This is the back half of the air cleaner on a generator's engine. Datum is the intake's centre on the box's rear face; right and up are as seen from the lid.

The intake is a 25 mm bore with two M6 studs, 22 mm left and right, each in a 9 mm steel sleeve. A nitrile gasket, 62 x 40 mm and 2 mm thick, lies between the box and the carburettor; the sleeves pass through it and let it be squeezed to 1.5 mm. An M5 screw in an 8 mm sleeve steadies the box 24 mm right and 124.5 mm down. The foam element, 105 x 174 x 12 mm, is centred 35.5 mm below the intake. The lid presses it with a rim 94 x 162 mm that comes to 29.4 mm from the rear face. The lid hooks on at the top through two windows 13 mm wide, 40 mm apart, and is held below by a 4.2 mm tapping screw 127 mm down.

Two hoses of 8 mm bore bring petrol vapour and crankcase fumes to be burned; neither may foul the foam. Expect vibration and rain. 30,000 a year.

Everything inside the foam's rim is clean air, so I sort the openings by that line. The intake and both hose barbs open inside it, and the fumes go straight to the engine without touching the foam. The two stud holes lie inside it too; there the gasket, which reaches at least 4.4 mm past each hole, keeps the dust out. The steadying screw and the lid's screw boss sit outside it, so a leak there can't carry dust past the filter.

The box is moulded in polypropylene, which stands up to petrol vapour and oil mist. It is 110 x 192 x 33 mm with 2.5 mm walls and 2° of draft. Its own rim stands 21 mm from the back and, with the lid's, squeezes the 12 mm foam to 8.4 mm. Two ribs keep the foam from sagging toward the intake.

The stud and screw holes are sized for the steel sleeves, so the clamping force bypasses the plastic. Two wedge-shaped catches on the top edge snap into the lid's windows.

CAD program (FreeCAD, mm):

```python
"""Air box.

The origin is the middle of the rear face, 42 mm below the intake's centre; x is right, y is up and z points to the lid.
"""

import math

import FreeCAD as App
import Part
from FreeCAD import Vector

WALL = 2.5
AXIS_Z = 238
PORT_Z = 65
INTAKE_STUDS = 22
AIR_Z = 261
AIR_W = 110
AIR_H = 192
AIR_BOX = 33
AIR_SCREW = -85
AIR_CLIPS = 40
FOAM_Z = 21
FOAM_Y = 6.5
FOAM_SEAT = (94, 162)
AIR_BARBS = [(36, 64), (16, 76)]
BARB_L = 14
AIR_STAY_SCREW = (24, -82.5)


def rod(d, a, b, d2):
    """A cone from a to b that ends at d2."""
    way = Vector(*b) - Vector(*a)
    return Part.makeCone(d / 2, d2 / 2, way.Length, Vector(*a), way)


def outline(w, h, r, z):
    """The wire of a rounded rectangle at z."""
    x, y = w / 2 - r, h / 2 - r
    corners = [(x, y, 0), (-x, y, 90), (-x, -y, 180), (x, -y, 270)]
    arcs = [Part.makeCircle(r, Vector(cx, cy, z), Vector(0, 0, 1), a, a + 90) for cx, cy, a in corners]
    edges = []
    for arc, following in zip(arcs, arcs[1:] + arcs[:1]):
        start = arc.valueAt(arc.LastParameter)
        end = following.valueAt(following.FirstParameter)
        edges += [arc, Part.makeLine(start, end)]
    return Part.Wire(edges)


def pad(w, h, r, z0, z1, taper=0):
    """A rounded rectangle from z0 to z1, narrowing toward z1."""
    d = abs(z1 - z0) * math.tan(math.radians(taper))
    return Part.makeLoft([outline(w, h, r, z0), outline(w - 2 * d, h - 2 * d, r - d, z1)], True, True)


AIR_PORT, AIR_PARTING = AXIS_Z + PORT_Z - AIR_Z, AIR_BOX - 6


def air_box_form(inset):
    seam = AIR_PARTING
    w, h, r = AIR_W - 2 * inset, AIR_H - 2 * inset, 16 - inset
    lower = pad(w, h, r, seam, inset, 2)
    lower = lower.makeFillet(6 - inset, [e for e in lower.Edges if e.BoundBox.ZMax < inset + 1])
    return lower.fuse(pad(w, h, r, seam, AIR_BOX, -1 if inset else 1))


def foam_seat(z0, z1):
    """Box and lid squeeze the foam between two of these rims."""
    w, h = FOAM_SEAT
    rim = 2.4
    outer = pad(w, h, 9, z0, z1, 0.7)
    inner = pad(w - 2 * rim, h - 2 * rim, 9 - rim, z0, z1, -0.7)
    return outer.cut(inner).translated(Vector(0, FOAM_Y, 0))


seam = AIR_PARTING
box = (
    air_box_form(0)
    .cut(air_box_form(WALL))
    .fuse(rod(10, (0, AIR_SCREW, 1), (0, AIR_SCREW, AIR_BOX), 9))
    .cut(rod(3.4, (0, AIR_SCREW, AIR_BOX), (0, AIR_SCREW, WALL), 3))
    .fuse(foam_seat(1, FOAM_Z))
)
for x in (-15, 15):
    box = box.fuse(pad(2.2, 80, 0.5, 1, FOAM_Z, 0.8).translated(Vector(x, -25, 0)))  # ribs under the foam

for x in (-AIR_CLIPS / 2, AIR_CLIPS / 2):
    points = [(AIR_H / 2 - 1, seam), (AIR_H / 2 + 1, seam), (AIR_H / 2 - 1, AIR_BOX)]
    profile = Part.makePolygon([Vector(x - 6, y, z) for y, z in points + points[:1]])
    clip = Part.Face(profile).extrude(Vector(12, 0, 0))
    box = box.fuse(clip)

for x, y in AIR_BARBS:  # for the vent and breather hoses
    box = box.fuse(rod(8.4, (x, y, 0), (x, y, -BARB_L), 8))
    box = box.cut(rod(4.6, (x, y, WALL), (x, y, -BARB_L), 5))

for radius, points in [
    (12.5, [(0, AIR_PORT)]),
    (4.6, [(-INTAKE_STUDS, AIR_PORT), (INTAKE_STUDS, AIR_PORT)]),
    (4.1, [AIR_STAY_SCREW]),
]:
    for x, y in points:
        box = box.cut(Part.makeCylinder(radius, 4 * AIR_BOX, Vector(x, y, -2 * AIR_BOX)))

result = box
Part.show(result)
```
